This is the floor of a delivery robot weighing 68 kg loaded. Datum: ground under the axle's middle; x right, y rear, z up, mm. Everything is mirrored about x = 0.

- Underside at z = 38; surrounding cover's inside at x = 206.5, y = ±241
- Drive wheel 165 x 45 at (165, 0); drops out downward with its axle (to x = 107), 46 long clamp and cable bend (to x = 85)
- Castors sweep 107 circles at (120, ±170); only the rear pair hangs from this part, and the front pair swings on rockers, which carry its wheels up to 11 mm rearward
- Rear castor seat, M5: (187, 134), (175, 118), (65, 222), (53, 206)
- Posts, M5: (186, ±98), (42, 151), (130, 42), (58, -143), (120, -74); the last has 4 mm dowels at y = -84 and -64
- Battery straps, M5: (64, ±76)
- Cover, M4: (56, -230), (28, 230); sideways at y = 0, z = 65
- Load: 330 N per rear castor, 4.2 kg battery
- 2,000 a year

Six wheels pass through this plate, so the work lies in what is left between the holes. It is 3 mm S235, laser-cut, with two tabs bent up for the cover's side screws. Powder coat protects it; the holes for press-in nuts and dowels are masked.

The wheel wells, 51 x 170, clear the tyre by at least 2.5 mm. A side bay and a 12 mm notch let axle, clamp and cable drop out with the wheel.

The rear castor holes are closed circles of 112, and the castor's seat bridges them between its four screws. In front no castor hangs from the plate, and a closed hole would leave an idle 11 mm strip, so those wells run out to the edge.

Outside each wheel only 10 mm of plate remains. The tab there is 75 long, more than its one screw needs, and stiffens that strip.

The model, in build123d:

```python
"""Floor plate."""

import math
from build123d import *

CORNER_Y = 160
SKIRT_R = 84
SKIRT_Y = CORNER_Y + SKIRT_R
SKIRT_X = 210
SIDE_SCREW_ZS = (65, 210)
PLATE = 3
CLEAR = {3: 3.4, 4: 4.5, 5: 5.5}  # ISO 273 medium
NUT_HOLE = {3: 4.2, 4: 5.4, 5: 6.4}
FLOOR_Z = 38
FLOOR_TOP = FLOOR_Z + PLATE
DECK_X = 200.3
FLOOR_Y = 237
POST_FLATS = 12
BATTERY_L = 290
PAD_T = 6
PAD_SQUEEZE = 2
BATTERY_BAR_Y = PAD_SQUEEZE - PAD_T - BATTERY_L / 2
BATTERY_POST_X = 58
BATTERY_POSTS = [(sx * BATTERY_POST_X, BATTERY_BAR_Y + POST_FLATS / 2) for sx in (1, -1)]
CHASSIS_POSTS = [(sx * x, y) for x, y in ((186, 98), (186, -98), (42, (BATTERY_L + POST_FLATS) / 2), (130, 42)) for sx in (1, -1)]
LOW_LUG = {-1: (56, 230), 1: (28, 230)}
HIGH_LUG = {-1: (95, 219), 1: (112, 219)}
LOW_LUGS, HIGH_LUGS = ([(sx * x, end * y) for end, (x, y) in lug.items() for sx in (1, -1)] for lug in (LOW_LUG, HIGH_LUG))
STRAP_Y = 76
STRAP_SCREW_X = 64
TRACK = 330
WHEEL_WELL, AXLE_WELL_X, AXLE_WELL_Y, LEAD_NOTCH_X, LEAD_NOTCH_W = (51, 170), 101, 28, 84, 12  # a wheel comes out downward with its axle and the bend of its lead
CASTOR_X = 120
CASTOR_Y = 170
CASTORS = [(sx * CASTOR_X, sy * CASTOR_Y) for sy in (-1, 1) for sx in (1, -1)]
REAR_CASTORS = CASTORS[2:]
CASTOR_WELL_D = 112
SEAT_ANGLE = 36
SEAT_SCREWS = (150, 20)
ROCKER_X = CASTOR_X
PIVOT_Y = -74
PIVOTS = [(sx * ROCKER_X, PIVOT_Y) for sx in (1, -1)]
DOWEL_Y = 10
DOWEL_HOLE = 4.1
DOWELS = [(x, y + way * DOWEL_Y) for x, y in PIVOTS for way in (1, -1)]
UP = (Align.CENTER, Align.CENTER, Align.MIN)
SIDES = (1, -1)  # right, left


def rise(degrees):
    return math.tan(math.radians(degrees))


def sideways(x, way, y=0, z=0):
    """An upright plane at x that looks along way * x; its own y is the height."""
    return Plane((x, y, z), (0, way, 0), (way, 0, 0))


def level(z, way=1, x=0, y=0):
    return Plane((x, y, z), (1, 0, 0), (0, 0, way))


def grid(size, centre=(0, 0)):
    """The four corners of a hole pattern."""
    return [(centre[0] + i * size[0] / 2, centre[1] + j * size[1] / 2) for i in (-1, 1) for j in (-1, 1)]


def outline(points):
    """A closed outline; a third number rounds that corner."""
    flat = [p[:2] for p in points]
    turn = sum(a[0] * b[1] - b[0] * a[1] for a, b in zip(flat, flat[1:] + flat[:1]))
    with BuildSketch() as shape:
        Polygon(*(flat if turn > 0 else flat[::-1]), align=None)
        for x, y, radius in (p for p in points if len(p) > 2):
            fillet(shape.vertices().sort_by_distance((x, y, 0))[0], radius)
    return shape.sketch


def pad(plane, sketch, length, taper=0):
    """The sketch raised from the plane; a taper narrows it as it rises."""
    with BuildPart() as solid:
        with BuildSketch(plane):
            add(sketch)
        extrude(amount=length)
        if taper:
            draft([f for f in solid.faces() if abs(f.normal_at().dot(plane.z_dir)) < 0.5], plane, taper)
    return solid.part


def peg(plane, diameter, length, taper=0):
    """A round boss or hole from the plane; a taper widens it as it goes."""
    with BuildPart(plane) as solid:
        if taper:
            Cone(diameter / 2, diameter / 2 + length * rise(taper), length, align=UP)
        else:
            Cylinder(diameter / 2, length, align=UP)
    return solid.part


def bent(points, thickness):
    """The section of a bent sheet: it lies to the left of the line through the points, with inside radii of one thickness."""
    line = [Vector(p) for p in points]
    ways = [(b - a).normalized() for a, b in zip(line, line[1:])]
    near, far = [], []
    for point, before, after in zip(line, ways[:1] + ways, ways + ways[-1:]):
        left = Vector(-before.Y - after.Y, before.X + after.X)
        shifted = point + left * (thickness / (1 + before.dot(after)))
        turn = before.cross(after).Z
        radii = [(), ()] if abs(turn) < 1e-6 else [(2 * thickness,), (thickness,)][::1 if turn > 0 else -1]
        near.append((point.X, point.Y, *radii[0]))
        far.append((shifted.X, shifted.Y, *radii[1]))
    return outline(near + far[::-1])


def flange(edge, out, up, width, leg, thickness, angle=90):
    """A flange that bends toward up from the middle of a sheet's edge. edge lies on the face outside the bend; leg counts from the outer corner."""
    corner = 2 * thickness * rise(angle / 2)
    tip = (corner + leg * math.cos(math.radians(angle)), leg * math.sin(math.radians(angle)))
    plane = Plane(edge, out, Vector(out).cross(Vector(up)))
    return pad(plane.offset(-width / 2), bent([(-1, 0), (corner, 0), tip], thickness), width)


def seat_place(x, y):
    """A rear castor's seat lies across its corner of the floor plate."""
    return Location((x, y, FLOOR_TOP), (0, 0, -SEAT_ANGLE if x * y > 0 else SEAT_ANGLE))


SEAT_FEET = [tuple((seat_place(*castor) * Pos(x, y)).position)[:2] for castor in REAR_CASTORS for x, y in grid(SEAT_SCREWS)]
STRAP_SCREWS, POST_SCREWS = grid((2 * STRAP_SCREW_X, 2 * STRAP_Y)), PIVOTS + CHASSIS_POSTS + BATTERY_POSTS


def holes(places, diameter):
    """A sketch of like holes."""
    with BuildSketch() as pattern:
        with Locations(*places):
            Circle(diameter / 2)
    return pattern.sketch


def nut_holes(seats, size, thickness):
    """A nut's seat lies on the face that it is pressed into, and looks away from the sheet."""
    return [peg(seat.offset(-thickness), NUT_HOLE[size], thickness) for seat in seats]


def tab_nuts(screw_z):
    return [sideways(side * (DECK_X + PLATE), -side, 0, screw_z) for side in SIDES]


def skirt_tabs(z, width, y, screw_z):
    """A tab bent up on each side of a deck, for the skirt's side screw."""
    return [flange((side * DECK_X, y, z), (side, 0, 0), (0, 0, 1), width, screw_z + 8 - z, PLATE) - hole for side, hole in zip(SIDES, nut_holes(tab_nuts(screw_z), 4, PLATE))]


inner, outer, back, horn = CASTOR_X - CASTOR_WELL_D / 2, CASTOR_X + CASTOR_WELL_D / 2, CASTOR_WELL_D / 2 + 11 - CASTOR_Y, -CASTOR_Y - 20
open_well = [(inner, -SKIRT_Y), (inner, back, 52), (outer, back, 52), (outer, horn, 6), (SKIRT_X, horn), (SKIRT_X, -SKIRT_Y)]
with BuildPart() as plate:
    with BuildSketch(level(FLOOR_Z)):
        RectangleRounded(2 * DECK_X, 2 * FLOOR_Y, FLOOR_Y - CORNER_Y)
        with GridLocations(TRACK - 1, 0, 2, 1):
            RectangleRounded(*WHEEL_WELL, 8, mode=Mode.SUBTRACT)
        with GridLocations(AXLE_WELL_X + TRACK / 2, 0, 2, 1):
            RectangleRounded(TRACK / 2 - AXLE_WELL_X, 2 * AXLE_WELL_Y, 2, mode=Mode.SUBTRACT)
        with GridLocations(2 * AXLE_WELL_X, 0, 2, 1):
            SlotOverall(2 * (AXLE_WELL_X - LEAD_NOTCH_X), LEAD_NOTCH_W, mode=Mode.SUBTRACT)
        add(holes(REAR_CASTORS, CASTOR_WELL_D), mode=Mode.SUBTRACT)
        for side in SIDES:  # the front castors swing with their rockers, so their wells are open
            add(outline([(side * x, *rest) for x, *rest in open_well]), mode=Mode.SUBTRACT)
        add(holes(POST_SCREWS, CLEAR[5]), mode=Mode.SUBTRACT)
        add(holes(DOWELS, DOWEL_HOLE), mode=Mode.SUBTRACT)
        add(holes(SEAT_FEET + STRAP_SCREWS, NUT_HOLE[5]), mode=Mode.SUBTRACT)
        add(holes(LOW_LUGS, NUT_HOLE[4]), mode=Mode.SUBTRACT)
    extrude(amount=PLATE)
    add(skirt_tabs(FLOOR_Z, 75, -22.5, SIDE_SCREW_ZS[0]))

result = plate.part
```
